Front half of a toy rover's camera mast: a column under a crosswise barrel. 50,000 a year.

Heights in mm from the deck, sideways from the mast's axis:
- Rear half: meets this one on the upright crosswise plane through the axis. It has round sockets, 4.85 across and 2.2 deep, at heights 22.5 and 45 on the axis, and at 65.6, 8 left and 16 right. A 2.2 × 9.5 screw comes through the 1.6 floor of each.
- Foot, in ABS: a socket 12.5 across from 1.8 to 7, round a stub that tapers from 8.8 to 8.5 at 18 and is solid at 7.
- Camera bar: underside at 75.8. Two lugs, 8.4 wide and 2.6 thick, hang just ahead of the meeting plane, with 4.9 holes at the two upper screws.
- Load: 67 N forward or back at 83.

The shell is an ABS injection moulding drawn straight forward. Everything inside opens toward the meeting plane, so the mould needs no slide.

The column is 16.4 mm across with a 1.8 mm wall, which thickens toward the foot. Four screw bosses, 4.8 mm at the root, stand 2.2 mm past the plane into the rear half's sockets, which lines up the halves. The upper two also pass through the camera bar's lugs. Shoulders 7.2 mm across stop 2.6 mm ahead of the plane, so the same screws clamp the lugs, and slots 8.6 mm wide in the barrel's top let them through.

At the bottom a half-round tongue, 12.4 mm across, enters the foot and is cemented to its socket and stub. At height 7 the two tongues and the solid stub act as one round bar: 67 × 76 / 187 mm³ = 27 MPa, against about 40 for ABS.

Collars and gussets give the column its look.

The model, in build123d:

```python
"""Mast front shell."""

from functools import cache
from math import radians, tan
from build123d import *

WALL = 1.8
FINE_DRAFT = 0.6
SLIP = 0.2
BOND = 0.05  # on each side, for solvent cement
SEAM_W, SEAM_DEPTH = 0.5, 0.3  # the groove round the mast's neck
SMALL_PILOT = 1.75
LONG_SCREW = 9.5
SMALL_BOSS_D = 4.6
SEAT = 1.6
COLUMN_R = 8.2
WAIST_R = 7.6
WAIST_Z = 7
NECK_R = 7
LOW_COLLAR, HIGH_COLLAR = (12.1, 15.3, 18.7), (10, 48.7, 51.8)  # radius, from, to
GUSSET_T = 2
TONGUE_R, TONGUE_Z, STUB_R, STUB_Z = 6.2, 2, 4.4, 18  # both shells reach down into the foot, round its stub
NECK_SEAM_Z = 56.3
BARREL_Z, BARREL_R, BARREL_HALF, BARREL_COLLAR_R, BARREL_COLLAR_W = 65.6, 8.5, 27.3, 10.2, 3.3
BARREL_SCREWS, COLUMN_SCREWS = (-8, 16), (22.5, 45)
MAST_SPIGOT_X = 2.2  # the screw bosses enter the rear shell this far
BAR_Z = BARREL_Z + BARREL_COLLAR_R
LUG_T, LUG_W = 2.6, 8.4  # hold the bar between the shells


def lean(length, angle=FINE_DRAFT):
    return length * tan(radians(angle))


def outline(points, corner=0):
    """A polygon, anticlockwise, with rounded corners."""
    turn = sum(a[0] * b[1] - b[0] * a[1] for a, b in zip(points, [*points[1:], points[0]]))
    with BuildSketch() as shape:
        Polygon(*(points if turn > 0 else points[::-1]), align=None)
        if corner:
            fillet(shape.vertices(), corner)
    return shape.sketch


def oblong(x0, x1, y0, y1, corner=0):
    return outline([(x0, y0), (x1, y0), (x1, y1), (x0, y1)], corner)


def pad(sketch, plane, height, taper=FINE_DRAFT, edge=0):
    """A sketch raised from a plane, with draft and a rounded top edge."""
    with BuildPart() as body:
        extrude(sketch, height, dir=(0, 0, 1))
        if taper:
            draft(body.faces().filter_by(Plane.XY, reverse=True), Plane.XY, taper)
        if edge:
            fillet(body.faces().sort_by(Axis.Z)[-1].edges(), edge)
    return body.part.moved(plane.location)


def both_ways(sketch, plane, half, taper=FINE_DRAFT, edge=0):
    """A pad on each side of a parting plane."""
    with BuildPart() as body:
        add(pad(sketch, plane, half, taper, edge))
        mirror(about=plane)
    return body.part


def turned(profile, plane=Plane.XY):
    """A solid of revolution about a plane's normal, from corners (r, height) or (r, height, radius)."""
    with BuildPart() as body:
        with BuildSketch(Plane.XZ) as section:
            add(outline([p[:2] for p in profile]))
            for r, h, radius in (p for p in profile if len(p) > 2):
                fillet(section.vertices().sort_by_distance((r, h, 0))[0], radius)
        revolve(axis=Axis.Z)
    return body.part.moved(plane.location)


def peg(d, plane, height, at=(0, 0), taper=FINE_DRAFT, tip=0):
    """A round boss or core pin of diameter d at its root, with a chamfered tip."""
    r = d / 2 - lean(height, taper)
    end = [(r, height - tip), (r - tip, height)] if tip else [(r, height)]
    return turned([(0, 0), (d / 2, 0), *end, (0, height)], Plane(plane.from_local_coords((*at, 0)), x_dir=plane.x_dir, z_dir=plane.z_dir))


def hole(d, plane, depth, at=(0, 0), taper=0, mouth=0.3):
    """A cored hole with a lead-in at its mouth."""
    profile = [(0, 0), (d / 2 + mouth, 0), (d / 2, mouth), (d / 2 - lean(depth, taper), depth), (0, depth)]
    return turned(profile, Plane(plane.from_local_coords((*at, 0)), x_dir=plane.x_dir, z_dir=plane.z_dir))


def pilot(d, plane, depth, at=(0, 0)):
    """A drafted hole for a tapping screw, of diameter d halfway down."""
    return hole(d + lean(depth), plane, depth, at, FINE_DRAFT)


def cut(shape):
    add(shape, mode=Mode.SUBTRACT)


def trim(shape):
    add(shape, mode=Mode.INTERSECT)


FRONT = Plane((0, 0, 0), x_dir=(0, -1, 0), z_dir=(-1, 0, 0))  # sketches on it read as seen from ahead
BACK = Plane.YZ
MAST_SCREWS = [*((y, BARREL_Z) for y in BARREL_SCREWS), *((0, z) for z in COLUMN_SCREWS)]
BARREL = Plane((0, 0, BARREL_Z), z_dir=(0, 1, 0))


def collar(r, start, end, below, above):
    """The corners of a ring on a column; its faces slope for draft."""
    return [(below, start - lean(r - below, 2)), (r, start, 0.7), (r, end, 0.7), (above, end + lean(r - above, 2))]


def seam(r, z):
    """The corners of a fine groove round a column."""
    return [(r, z), (r - SEAM_DEPTH, z + 0.1), (r - SEAM_DEPTH, z + SEAM_W - 0.1), (r, z + SEAM_W)]


def mast_form():
    """Column and barrel, solid, on the tongue that enters the foot."""
    r, w, end = BARREL_COLLAR_R, BARREL_COLLAR_W, BARREL_HALF
    with BuildPart() as mast:
        tip = TONGUE_R - lean(WAIST_Z - TONGUE_Z)
        add(turned([(0, TONGUE_Z), (tip - 0.4, TONGUE_Z), (tip, TONGUE_Z + 0.4), (TONGUE_R, WAIST_Z), (WAIST_R, WAIST_Z),
                    *collar(*LOW_COLLAR, WAIST_R, COLUMN_R), *collar(*HIGH_COLLAR, COLUMN_R, NECK_R), *seam(NECK_R, NECK_SEAM_Z),
                    (NECK_R, BARREL_Z), (0, BARREL_Z)]))
        add(turned([(0, -end - 0.3), (r, -end, 1.3), (r, w - end, 0.5), (r - 0.9, w - end + 0.1), (r - 0.9, w - end + 1.1), (r, w - end + 1.2, 0.5),
                    (r, 2 * w - end + 1, 0.7), (BARREL_R, 2 * w - end + 1.1),
                    (BARREL_R, end - w - 0.1), (r, end - w, 0.7), (r, end, 1.3), (0, end + 0.3)], BARREL))
        # Eight gussets under the lower collar; the slanting ones lie along the draw
        with BuildPart():
            reach = LOW_COLLAR[0]
            for y, half in ((0, GUSSET_T / 2), (5.6, GUSSET_T / 2), (-5.6, GUSSET_T / 2)):
                add(both_ways(oblong(y - half - 0.1, y + half + 0.1, WAIST_Z - 1, LOW_COLLAR[1] + 1), BACK, reach))
            add(both_ways(oblong(-reach, reach, WAIST_Z - 1, LOW_COLLAR[1] + 1), BACK, GUSSET_T / 2 + 0.2))
            trim(turned([(0, WAIST_Z + 0.1), (COLUMN_R - 0.1, WAIST_Z + 0.2), (reach - 1.3, LOW_COLLAR[1] + 0.5), (0, LOW_COLLAR[1] + 0.5)]))
    return mast.part


def mast_room(inset=0):
    """The room inside both shells."""
    r, stub, end = BARREL_R - WALL + inset, STUB_R + BOND + inset, BARREL_HALF - 2 + inset
    column, neck = COLUMN_R - WALL + inset, NECK_R - WALL + inset
    with BuildPart() as room:
        add(turned([(0, TONGUE_Z), (stub, TONGUE_Z), (stub - lean(STUB_Z - TONGUE_Z), STUB_Z), (column, STUB_Z + 10),
                    (column, HIGH_COLLAR[1] + 0.5), (neck, HIGH_COLLAR[2]), (neck, BARREL_Z), (0, BARREL_Z)]))
        add(turned([(0, -end - 0.3), (r, -end, 1), (r, end, 1), (0, end + 0.3)], BARREL))
    return room.part


def mast_half(keep):
    with BuildPart() as half:
        add(mast_form())
        cut(mast_room())
        split(bisect_by=Plane.YZ, keep=keep)
    return half.part


@cache
def make_mast_front():
    """The front shell, with the screw bosses."""
    with BuildPart() as shell:
        with BuildPart():
            for at in MAST_SCREWS:
                add(peg(SMALL_BOSS_D + 0.2, BACK.offset(-BARREL_R), BARREL_R + MAST_SPIGOT_X, at, tip=0.3))
            for y in BARREL_SCREWS:  # shoulders that the camera bar's lugs are clamped on
                add(peg(SMALL_BOSS_D + 2.6, BACK.offset(-BARREL_R), BARREL_R - LUG_T, (y, BARREL_Z)))
            trim(mast_room(0.5))
        add(mast_half(Keep.BOTTOM))
        for y, z in MAST_SCREWS:
            cut(pilot(SMALL_PILOT, FRONT.offset(-MAST_SPIGOT_X), LONG_SCREW - SEAT + 0.7, (-y, z)))
        for y in BARREL_SCREWS:  # slots for the camera bar's lugs
            cut(pad(oblong(-y - LUG_W / 2 - 0.1, -y + LUG_W / 2 + 0.1, BARREL_Z + 4, BAR_Z), FRONT, LUG_T + SLIP, 0))
    return shell.part


result = make_mast_front()
```
